Seal round the vacuum chamber of a gripper, between a printed nylon base and a flat aluminium plate.
- It lies in a groove of the base, 4 mm wide and 2 mm deep. The groove's centre line is a rectangle of 277 x 117 mm with 5.5 mm corners.
- The plate is screwed down until it touches the base, which closes the groove.
- Up to 660 mbar of vacuum inside, room air outside.
- The printed groove is not perfectly flat, and the screws stand up to 80 mm apart.
- The plate is under the base and comes off for cleaning with the gripper on the arm, so the groove opens downward unless the arm turns the gripper over. The seal must be easy to lay back in and must not need a high clamping force.
- Carton dust, indoor temperatures. 200 a year.

A printed groove and widely spaced screws call for a soft seal that follows unevenness. An O-ring cord would need more force and a smoother groove. I use closed-cell foam, because open cells would let air through.

The sheet is 3 mm thick and is squeezed to the groove's 2 mm, by a third. That leaves a reserve where the plate bows between its screws.

The band is 3.4 mm wide in the 4 mm groove. The 0.3 mm on each side lets it go in by hand, and gives the squeezed foam somewhere to go. With the groove facing down, nothing would hold a plain band, and it would fall out once the plate is off. So the band has 20 round nubs, 4.6 mm across and at most 40 mm apart. The groove's walls pinch each nub by 0.6 mm, and still by 0.3 mm where the groove is printed 0.3 mm too wide. That is plenty for a ring of less than 2 g.

The ring is pressed in with a finger, nub by nub, whichever way the groove faces. The arm need not turn the gripper over, only be stopped before the plate is unscrewed and until it is back on. The plate may nip the edges of a nub beside the groove, by 0.3 mm at most. The soft foam crushes flat there, and the band between those edges still seals.

It is one closed ring with no joint to leak, cut by laser from sheet, so no mould is needed.

The part in CadQuery (millimetres):

```python
"""Rim gasket."""

import cadquery as cq

GASKET_T = 3
BASE_L = 286
BASE_W = 126
BASE_R = 10
RIM, RIM_GROOVE_W, RIM_GASKET_W = 2.5, 4, 3.4
NUB_D, NUB_PITCH = 4.6, 40  # wider than the groove, whose walls pinch them


def rim_band(width):
    """A band along the middle of the groove round the base's rim."""
    outer, inner = (
        cq.Workplane("XY")
        .rect(BASE_L - 2 * inset, BASE_W - 2 * inset)
        .extrude(GASKET_T)
        .edges("|Z")
        .fillet(BASE_R - inset)
        for inset in (RIM + (RIM_GROOVE_W - width) / 2, RIM + (RIM_GROOVE_W + width) / 2)
    )
    return outer.cut(inner)


gasket = rim_band(RIM_GASKET_W)
inset = RIM + RIM_GROOVE_W / 2
# nubs along the long and the short sides hold the ring in a groove that faces down
for grid in ((NUB_PITCH, BASE_W - 2 * inset, 7, 2), (BASE_L - 2 * inset, NUB_PITCH, 2, 3)):
    nubs = cq.Workplane("XY").rarray(*grid).circle(NUB_D / 2).extrude(GASKET_T)
    gasket = gasket.union(nubs)

result = gasket
```
